- Four-pole magnet core of a 900 kW, 60 Hz alternator: 5,289 N·m at 1,800 rpm, overspeed 2,250 rpm.
- Datum: the shaft's axis and the core's mid-length. The stator is 600 mm long, its bore 540 mm.
- Shaft: 150.06 mm, with a key 36 mm wide and 400 mm long that reaches to 83 mm radius.
- Each pole carries a coil wound in place, 40 mm thick, from 130 to 205 mm radius. The coil carries direct current and must not fly off.
- A bar 80 × 25 mm runs through each pole at 205 mm radius and holds the coil's ends.
- Twelve copper damper bars, 16 mm thick, at 250 mm radius: three a pole, 17° apart.
- Between the poles, M16 bolts 140 mm either side of mid-length hold the coils' sides.
- 60 a year.

At 2,250 rpm the coils pull hard on the poles, so poles and hub are one lamination, with no dovetail or bolt to carry that pull. The field is steady in the rotor, and only the pole faces see ripple from the stator's slots; 0.65 mm sheet is fine enough. A core takes 923 laminations, about 55,000 a year, which repays a stamping tool. The pack is pressed and welded, and its bore ground.

- **532 mm outside,** for an air gap of 4 mm.
- **Poles 170 mm wide, shoes 290 mm.** The shoe reaches 60 mm past the pole on each side and covers the whole 40 mm coil.
- **Keyway.** 5,289 N·m at 75 mm radius is 71 kN, about 20 MPa on the key's side.
- **Flats between the poles** give the M16 bolts a square start. The threads go 62 mm deep, because the edges of laminations hold a thread less well than solid steel; 27 mm remain to the bore.

The part in build123d (millimetres):

```python
"""Rotor core."""

from math import cos, dist, radians, sin, sqrt
from build123d import *

CORE_X = -740
CORE_L = 600
STATOR_BORE = 540
AIR_GAP = 4
POLE_W = 170
SHOE_W = 290
POLE_ROOT = 125
SHOE_R = 205
WEDGE_X = (-140, 140)
WEDGE_SEAT = 18
WEDGE_THREAD = 62
COIL_SUPPORT = (720, 80, 25)
DAMPER_BAR_D = 16
DAMPER_BAR_R = 250
DAMPER_BAR_ANGLES = (-17, 0, 17)
SHAFT = [(0, 130), (-120, 140), (-230, 170), (-440, 150), (-1200, 130), (-1330, 120), (-1495, 100), (-1566, 60), (-1605, 45), (-1660, 0)]  # each step: start, diameter
HUB_KEY, FAN_KEY, CORE_KEY = (-60, 100, 32, 18), (-175, 90, 36, 20), (CORE_X, 400, 36, 20)  # DIN 6885: middle, length, width, height
CUT = Mode.SUBTRACT
WAY = {"X": (1, 0, 0), "Y": (0, 1, 0), "Z": (0, 0, 1)}


def across(axis, at):
    return {"X": Plane.YZ.offset(at), "Y": Plane.XZ.offset(-at), "Z": Plane.XY.offset(at)}[axis]


def turn(point, angle):
    (u, v), a = point[:2], radians(angle)
    return (u * cos(a) - v * sin(a), u * sin(a) + v * cos(a), *point[2:])


def oblong(u0, u1, v0, v1, r=0):
    return [(u0, v0, r), (u1, v0, r), (u1, v1, r), (u0, v1, r)]


def around(outline, n, start=0):
    return [[turn(p, start + 360 * k / n) for p in outline] for k in range(n)]


def face_of(outline):
    """A face from corners (u, v) or (u, v, radius)."""
    points = [p[:2] for p in outline]
    clockwise = sum(a[0] * b[1] - b[0] * a[1] for a, b in zip(points, points[1:] + points[:1])) < 0
    with BuildSketch() as sketch:
        Polygon(*(points[::-1] if clockwise else points), align=None)
        for r in {p[2] for p in outline if len(p) > 2 and p[2]}:
            fillet([v for v in sketch.vertices() if any(p[2:] == (r,) and dist(p[:2], (v.X, v.Y)) < 1e-4 for p in outline)], r)
    return sketch.face()


def prisms(axis, outlines, start, end, mode=Mode.ADD):
    faces = [face_of(outline) for outline in outlines]
    with BuildSketch(across(axis, min(start, end))) as sketch:
        add(faces)
    extrude(sketch.sketch, abs(end - start), dir=WAY[axis], mode=mode)


def prism(axis, outline, start, end, mode=Mode.ADD):
    prisms(axis, [outline], start, end, mode)


def block(x0, x1, y0, y1, z0, z1, mode=Mode.ADD):
    with Locations(((x0 + x1) / 2, (y0 + y1) / 2, (z0 + z1) / 2)):
        Box(abs(x1 - x0), abs(y1 - y0), abs(z1 - z0), mode=mode)


def rounds(axis, d, start, end, at=((0, 0),), bore=0, mode=Mode.ADD):
    with BuildSketch(across(axis, min(start, end))) as sketch:
        with Locations(*at):
            Circle(d / 2)
            if bore:
                Circle(bore / 2, mode=CUT)
    extrude(sketch.sketch, abs(end - start), dir=WAY[axis], mode=mode)


def holes(axis, d, start, end, at=((0, 0),)):
    if at:
        rounds(axis, d, start, end, at, mode=CUT)


KEYS = [(HUB_KEY, SHAFT[0][1]), (FAN_KEY, SHAFT[1][1]), (CORE_KEY, SHAFT[3][1])]


def key_floor(key, d):
    return (d - key[3]) / 2 - 2


def keyway(key, d, start, end):
    block(start, end, -key[2] / 2, key[2] / 2, 0, key_floor(key, d) + key[3] + 0.4, CUT)


DAMPER_BARS = [turn((DAMPER_BAR_R, 0), 90 * k + a) for k in range(4) for a in DAMPER_BAR_ANGLES]


def salient_poles(w, root, bore, start, end):
    """Four poles with their shoes, each pierced for its coil support, and a flat between each two for a wedge's bolt."""
    r = STATOR_BORE / 2 - AIR_GAP
    half = [(r + 5, SHOE_W / 2), (SHOE_R, SHOE_W / 2), (SHOE_R, w / 2), (root, w / 2), (root, root - WEDGE_SEAT)]
    prism("X", sum(around([*((u, -v) for u, v in reversed(half)), *half], 4), []), start, end)
    rounds("X", 2 * r, start, end, bore=bore, mode=Mode.INTERSECT)
    prisms("X", around(oblong(SHOE_R, SHOE_R + COIL_SUPPORT[2] + 0.2, -COIL_SUPPORT[1] / 2 - 0.2, COIL_SUPPORT[1] / 2 + 0.2), 4), start, end, CUT)


tapped = True

half = CORE_L / 2
with BuildPart() as core:
    salient_poles(POLE_W, POLE_ROOT, SHAFT[3][1], -half, half)
    keyway(*KEYS[2], -half, half)
    holes("X", DAMPER_BAR_D + 0.2, -half, half, DAMPER_BARS)
    if tapped:
        with Locations(*[Rot(45 + 90 * k, 0, 0) * Pos(x, 0, (2 * POLE_ROOT - WEDGE_SEAT) / sqrt(2)) for k in range(4) for x in WEDGE_X]):
            Hole(8, WEDGE_THREAD)

result = core.part
```
